In a welding robot's arm this housing joins the elbow joint (axis y, the datum) to the forearm's roll joint (axis along x, at z = 50 mm). The elbow's reducer seats at y = -45, facing -y: pilot 108, eight M6 on 122; the upper arm's rim turns past at y = -49. Its motor seats at y = 21, facing +y: pilot 70, four M6 on 90, with grease between them. The roll reducer seats at x = 190, facing +x: pilot 114, twelve M5 on 128, and two 9 mm leads pass through its hollow middle; a 60 mm motor with a 50 mm pilot and four 5.5 mm holes on 70 drives it by a belt at 104.5 mm centres, which must be tensioned. The elbow sees peaks of 612 N m, weight loads the shoulder, and 40 are made a year.

Two crossed joints, a grease room and a belt room in one light body call for a casting. I sand-cast it in A356, as 40 a year would not repay a die, and mill the seats from a few millimetres of stock.

Two separate cores form the rooms. The wall left between them keeps the elbow's grease off the belt. Most other walls are 8 to 12 mm.

The roll motor stands above its reducer, at z = 154.5, and enters from behind. The reducer's hollow middle thus stays free for the leads. The motor's bore is 51.5 mm for a 50 mm pilot, and M4 screws hold it through its 5.5 mm holes, so it can slide to tension the belt. A round opening in front of its pulley lets the belt be laid on, and a window in the side admits the leads.

The elbow's seat is faced to 164 mm across, which keeps the flank 4 mm from the turning rim.

The part in FreeCAD (millimetres):

```python
"""Elbow."""

import math
import FreeCAD as App
import Part
from FreeCAD import Vector

PITCH = {4: 0.7, 5: 0.8, 6: 1, 8: 1.25}  # ISO 261, coarse
RUN_OUT, DRILL_POINT = 3, 118  # pitches drilled past a blind thread; degrees
LEAD_IN = 0.5
SKIM = 8
REAM_RUN_OUT = 1  # drilled past a blind reamed hole
WAYS = {"+x": Vector(1, 0, 0), "-x": Vector(-1, 0, 0), "+y": Vector(0, 1, 0), "-y": Vector(0, -1, 0), "+z": Vector(0, 0, 1), "-z": Vector(0, 0, -1)}
MIDDLE = (0, 0)
XZ = App.Placement(Vector(), App.Rotation(Vector(1, 0, 0), 90))
ZX = App.Placement(Vector(), App.Rotation(Vector(1, 1, 1), 240))


def spot(side, level, point):
    """A point of the face that looks toward side; point holds the other two coordinates, in the order x, y, z."""
    k = "xyz".index(side[1])
    return Vector(*point[:k], level, *point[k:])


def drilled(side, level, points, d, depth):
    return side, [spot(side, level, p) for p in points], d, depth, "drilled"


def tapped(side, level, points, thread, depth):
    """Blind threads."""
    return side, [spot(side, level, p) for p in points], thread, depth, "tapped"


def reamed(side, level, points, d, depth):
    """Blind H7 holes for dowels and gauge pins."""
    return side, [spot(side, level, p) for p in points], d, depth, "reamed"


def bored(side, level, centre, d, depth, fit=False):
    """A round seat; a fit is H7, with a lead-in."""
    return side, [spot(side, level, centre)], d, depth, "fitted" if fit else "bored"


def faced(side, level, centre, d):
    return side, [spot(side, level, centre)], d, 0, "faced"


def grid(us, vs):
    return [(u, v) for u in us for v in vs]


def row(count, pitch, centre=0):
    return [centre + (k - (count - 1) / 2) * pitch for k in range(count)]


def polar(radius, degrees, centre=MIDDLE):
    return centre[0] + radius * math.cos(math.radians(degrees)), centre[1] + radius * math.sin(math.radians(degrees))


def circle(d, count, centre=MIDDLE):
    return [polar(d / 2, 180 / count + 360 * k / count, centre) for k in range(count)]


# AC servo motors
SERVO_80 = {"frame": 80, "pilot": 70, "pcd": 90, "screw": 6}
SERVO_60 = {"frame": 60, "pilot": 50, "pcd": 70, "screw": 5}
SERVO_SPIGOT = 3
# cycloidal reducer 25; sealed strain wave reducer, hollow unit 32
RV_A3 = {"pcd": 122, "count": 8, "screw": 6, "body": 108, "depth": 24}
WAVE_A4 = {"pcd": 128, "count": 12, "screw": 5, "body": 114, "depth": 27}
SHAFT_SEALS, SEAL_SPARE = {30: (47, 7)}, 0.5  # DIN 3760 A: shaft, bore and width; the seat is so much deeper
SLEEVES = {80: 30}  # servo frame, shaft
GREASE_PLUG = (8, 14, 3)  # thread; diameter and height of the head
A4_CENTRES = 104.5
BELT_TAKE_UP = 1.5
ELBOW_RISE = 50
A3_SEAT = -45
CAPS = {"belt": (78, 64), "pulley": (64, 54)}  # diameter, screw circle
A3_MOTOR_Y, A4_SEAT, A4_MOTOR_X = 21, 190, 120
A4_MOTOR_Z = ELBOW_RISE + A4_CENTRES
ELBOW_BARREL, ELBOW_NICHE = [(0, -48), (74, -48), (76, 0), (75, 24, 14), (0, 24)], [(0, 24), (60, 24), (64, 70), (0, 70)]
ELBOW_BODY = [(5, -66, 66, -20, 38, 4, 0), (70, -56, 92, -42, 47, 3.5, 0), (125, -28, 108, -59, 59, 3, 0), (178, -19, 119, -69, 69, 2.2, 0)]
ELBOW_ROOM = [(80, -34, 82, -34, 37, 3.5, 0), (125, -18, 99, -50, 50, 3, 0), (166, -10, 109, -58, 58, 2.3, 0)]
ELBOW_NOSE = [(0, 164), (74, 170, 4), (74, 192), (0, 197)]
ELBOW_EAR = [(70, 124, 172, -50, 50, 4, 0), (150, 122, 170, -46, 46, 4, 0), (185, 124, 166, -36, 36, 3.5, 0), (197, 130, 160, -23, 23, 3, 0), (203, 138, 152, -9, 9, 2.5, 0)]
ELBOW_EAR_ROOM = [(80, 132, 161, -37, 37, 4, 0), (150, 132, 161, -34, 34, 4, 0), (186, 133, 157, -24, 24, 4, 0)]
ELBOW_PAD = [(0, 114), (42, 117.5), (42, 134), (0, 134)]
ELBOW_A3_CORE = [(0, -76), (48, -76), (51, -48), (51, 2, 6), (18.5, 2), (18.5, 24), (16, 50), (0, 50)]
ELBOW_A4_CORE = [(0, 156), (53, 156), (53, 222), (0, 226)]
ELBOW_MOTOR_CORE = [(0, 91), (22, 93), (22, 222), (0, 224)]
ELBOW_PULLEY_BOSS = [(0, 160), (33, 160), (33, 192.5), (0, 195)]  # through it the belt is laid on the motor's pulley, and its tension is felt
ELBOW_WINDOW, ELBOW_WINDOW_Y = (122, 45), 64
ELBOW_WINDOW_BOSS, ELBOW_WINDOW_CORE = [(0, 20), (42, 20), (40, 67), (0, 67)], [(0, 20), (25, 20), (25, 67), (22, 92), (0, 92)]


def reducer_seat(unit, side, level, centre):
    """Pilot bore and threads for a reducer's case."""
    return [bored(side, level, centre, unit["body"], unit["depth"] + 1, fit=True),
            tapped(side, level, circle(unit["pcd"], unit["count"], centre), unit["screw"], 2 * unit["screw"] + 1)]


def seal_seat(shaft, side, level, centre):
    od, width = SHAFT_SEALS[shaft]
    return bored(side, level, centre, od, width + SEAL_SPARE, fit=True)


def servo_seat(servo, side, level, centre, wall):
    """Pilot, shaft seal and threads for a servo; beside it, the grease inlet and outlet of its reducer."""
    recess, plugs = SERVO_SPIGOT + 1, grid([centre[0]], row(2, servo["frame"] + GREASE_PLUG[1] + 2, centre[1]))
    return [bored(side, level, centre, servo["pilot"], recess, fit=True), seal_seat(SLEEVES[servo["frame"]], side, level - recess, centre),
            tapped(side, level, circle(servo["pcd"], 4, centre), servo["screw"], 1.5 * servo["screw"] + 3),
            drilled(side, level, plugs, 5, wall + 2), tapped(side, level, plugs, GREASE_PLUG[0], 10)]


GAUGE_HOLES = [reamed("-x", -75, [(-35, 0)], 4, 4), reamed("-z", ELBOW_RISE - 74, [(182, 0)], 4, 4)]
ELBOW_CUTS = [faced("-y", A3_SEAT, MIDDLE, 164), *reducer_seat(RV_A3, "-y", A3_SEAT, MIDDLE),
              faced("+y", A3_MOTOR_Y, MIDDLE, 116), *servo_seat(SERVO_80, "+y", A3_MOTOR_Y, MIDDLE, 21),
              faced("+y", ELBOW_WINDOW_Y, ELBOW_WINDOW, 86), tapped("+y", ELBOW_WINDOW_Y, circle(CAPS["belt"][1], 4, ELBOW_WINDOW), 4, 8),
              faced("+x", A4_SEAT, (0, ELBOW_RISE), 154), *reducer_seat(WAVE_A4, "+x", A4_SEAT, (0, ELBOW_RISE)),
              faced("+x", A4_SEAT, (0, A4_MOTOR_Z), 72), tapped("+x", A4_SEAT, circle(CAPS["pulley"][1], 4, (0, A4_MOTOR_Z)), 4, 8),
              faced("-x", A4_MOTOR_X, (0, A4_MOTOR_Z), 88), bored("-x", A4_MOTOR_X, (0, A4_MOTOR_Z), SERVO_60["pilot"] + BELT_TAKE_UP, 18),
              tapped("-x", A4_MOTOR_X, circle(SERVO_60["pcd"], 4, (0, A4_MOTOR_Z)), 4, 9)]


def at(origin, up, along=None):
    """A place: where a piece's origin lies, and where its z and x point."""
    z, x = WAYS[up], WAYS[along or ("+y" if up[1] == "x" else "-x")]
    return App.Placement(origin, App.Rotation(x, z.cross(x), z, "ZXY"))


def machine(part, cuts):
    for side, spots, d, depth, work in cuts:
        r = d / 2
        if work == "faced":
            outline = [(r, SKIM), (r, 0), (0, 0)]
        elif work == "fitted":
            outline = [(r + LEAD_IN + 0.2, 0.2), (r, -LEAD_IN), (r, -depth), (0, -depth)]
        elif work == "reamed":
            deep = depth + REAM_RUN_OUT
            outline = [(r, 0.2), (r, -deep), (0, -deep - drill_tip(d))]
        elif work == "tapped":
            core, deep = tap_drill(d) / 2, depth + RUN_OUT * PITCH[d]
            outline = [(r, 0.2), (r, -depth), (core, -depth), (core, -deep), (0, -deep - drill_tip(2 * core))]
        else:
            outline = [(r, 0.2), (r, -depth), (0, -depth)]
        for p in spots:
            tool = turned([(0, outline[0][1]), *outline])
            tool.Placement = at(p, side)
            part = part.cut(tool)
    return part


def tap_drill(thread):
    return round(thread - PITCH[thread] + 0.01, 1)


def drill_tip(d):
    return d / 2 / math.tan(math.radians(DRILL_POINT / 2))


def turned(profile):
    """A solid of revolution about Z; a profile point is (radius, height) or (radius, height, fillet)."""
    corners = [Vector(p[0], 0, p[1]) for p in profile]
    edges, last = [], corners[-1]
    for k, p in enumerate(profile):
        corner = corners[k]
        if len(p) > 2:
            u = (corners[k - 1] - corner).normalize()
            v = (corners[k + 1] - corner).normalize()
            half = u.getAngle(v) / 2
            start, end = corner + u * (p[2] / math.tan(half)), corner + v * (p[2] / math.tan(half))
            middle = corner + (u + v).normalize() * (p[2] / math.sin(half) - p[2])
            edges += [Part.LineSegment(last, start).toShape(), Part.Arc(start, middle, end).toShape()]
            last = end
        else:
            edges.append(Part.LineSegment(last, corner).toShape())
            last = corner
    return Part.Face(Part.Wire(edges)).revolve(Vector(0, 0, 0), Vector(0, 0, 1), 360)


def revolved(profile, axis="z", centre=MIDDLE, along=None):
    solid = turned(profile)
    solid.Placement = at(spot("+" + axis, 0, centre), "+" + axis, along)
    return solid


def spline(points, first, last):
    """A cubic spline through points at the parameters 0, 1, 2 and so on, with the given end derivatives."""
    n = len(points) - 1
    sums, shares = [first], [0]
    for i in range(1, n):
        share = 1 / (4 - shares[-1])
        sums.append(((points[i + 1] - points[i - 1]) * 3 - sums[-1]) * share)
        shares.append(share)
    slopes = [last]
    for i in range(n - 1, -1, -1):
        slopes.append(sums[i] - slopes[-1] * shares[i])
    slopes = slopes[::-1]
    poles = [points[0], points[0] + first * (1 / 3)]
    for i in range(1, n):
        poles.append((points[i] + slopes[i] * (1 / 3)) * 2 - (points[i + 1] - slopes[i + 1] * (1 / 3)))
    poles += [points[n] - last * (1 / 3), points[n]]
    curve = Part.BSplineCurve()
    curve.buildFromPolesMultsKnots(poles, [4] + [1] * (n - 1) + [4], [float(k) for k in range(n + 1)], False, 3)
    return curve.toShape()


def section(x, y0, y1, z0, z1, n, mid, slope):
    """The outline across X at x: y0 to y1 wide at height mid, z0 to z1 high. n: 2 an ellipse, 4 full. Both halves lean in from mid by slope, the draft."""
    y, half, edges = (y0 + y1) / 2, (y1 - y0) / 2, []
    for high in (z1 - mid, z0 - mid):
        lean = min(slope * abs(high), 0.6 * half)
        turns = [k * math.pi / 400 for k in range(401)]
        rise = [abs(math.sin(t)) ** (2 / n) if 0 < k < 400 else 0 for k, t in enumerate(turns)]
        fine = [Vector(x, y + (half - lean * r) * math.copysign(abs(math.cos(t)) ** (2 / n), math.cos(t)), mid + high * r) for t, r in zip(turns, rise)]
        run = [0]
        for a, b in zip(fine, fine[1:]):
            run.append(run[-1] + (b - a).Length)
        points, i = [fine[0]], 0
        for k in range(1, 12):
            s = run[-1] * k / 12
            while run[i + 1] <= s:
                i += 1
            points.append(fine[i] + (fine[i + 1] - fine[i]) * ((s - run[i]) / (run[i + 1] - run[i])))
        points.append(fine[-1])
        ways = [Vector(0, -lean, way * high).normalize() * (run[-1] / 12) for way in (1, -1)]
        edges.append(spline(points, *ways))
    return Part.Wire(edges)


def even(rows, count=12):
    """Rows at even steps, on curves that pass through the given ones and never overshoot them."""
    steps = [math.hypot(b[0] - a[0], max(abs(v - u) for u, v in zip(a[1:5], b[1:5]))) for a, b in zip(rows, rows[1:])]
    rates = [[(v - u) / h for u, v in zip(a, b)] for a, b, h in zip(rows, rows[1:], steps)]
    slopes = [rates[0], *([2 * p * q / (p + q) if p * q > 0 else 0 for p, q in zip(a, b)] for a, b in zip(rates, rates[1:])), rates[-1]]
    out = []
    for i in range(count):
        s, k = i * sum(steps) / (count - 1), 0
        while k < len(steps) - 1 and s > steps[k]:
            s, k = s - steps[k], k + 1
        t, h = s / steps[k], steps[k]
        out.append([(1 + 2 * t) * (1 - t) ** 2 * a + t * (1 - t) ** 2 * h * p + t * t * (3 - 2 * t) * b + t * t * (t - 1) * h * q for a, b, p, q in zip(rows[k], rows[k + 1], slopes[k], slopes[k + 1])])
    return out


def sculpted(rows, plane, draft=2):
    """A smooth solid along the plane's x through rows (x, y0, y1, z0, z1, n, mid)."""
    solid = Part.makeLoft([section(*r, math.tan(math.radians(draft))) for r in even(rows)], True, False, False, 8)
    solid.Placement = plane
    return solid


def elbow_skin():
    part = sculpted(ELBOW_BODY, XZ)
    part = part.fuse(revolved(ELBOW_BARREL, "y", along="+x"))
    part = part.cut(revolved(ELBOW_NICHE, "y"))
    part = part.fuse(sculpted(ELBOW_EAR, ZX))
    part = part.fuse(revolved(ELBOW_NOSE, "x", (0, ELBOW_RISE), "+z"))
    for boss in (ELBOW_PAD, ELBOW_PULLEY_BOSS):
        part = part.fuse(revolved(boss, "x", (0, A4_MOTOR_Z), "-z"))
    part = part.fuse(revolved(ELBOW_WINDOW_BOSS, "y", ELBOW_WINDOW, "+x"))
    return part.removeSplitter()


def elbow_cores():
    return [revolved(ELBOW_A3_CORE, "y"), sculpted(ELBOW_ROOM, XZ), sculpted(ELBOW_EAR_ROOM, ZX), revolved(ELBOW_A4_CORE, "x", (0, ELBOW_RISE)),
            revolved(ELBOW_MOTOR_CORE, "x", (0, A4_MOTOR_Z)), revolved(ELBOW_WINDOW_CORE, "y", ELBOW_WINDOW)]


skin = elbow_skin()
cores = elbow_cores()
cuts = [*ELBOW_CUTS, *GAUGE_HOLES]

part = skin
for core in cores:
    part = part.cut(core)
part = machine(part, cuts)

result = part.removeSplitter()
Part.show(result)
```
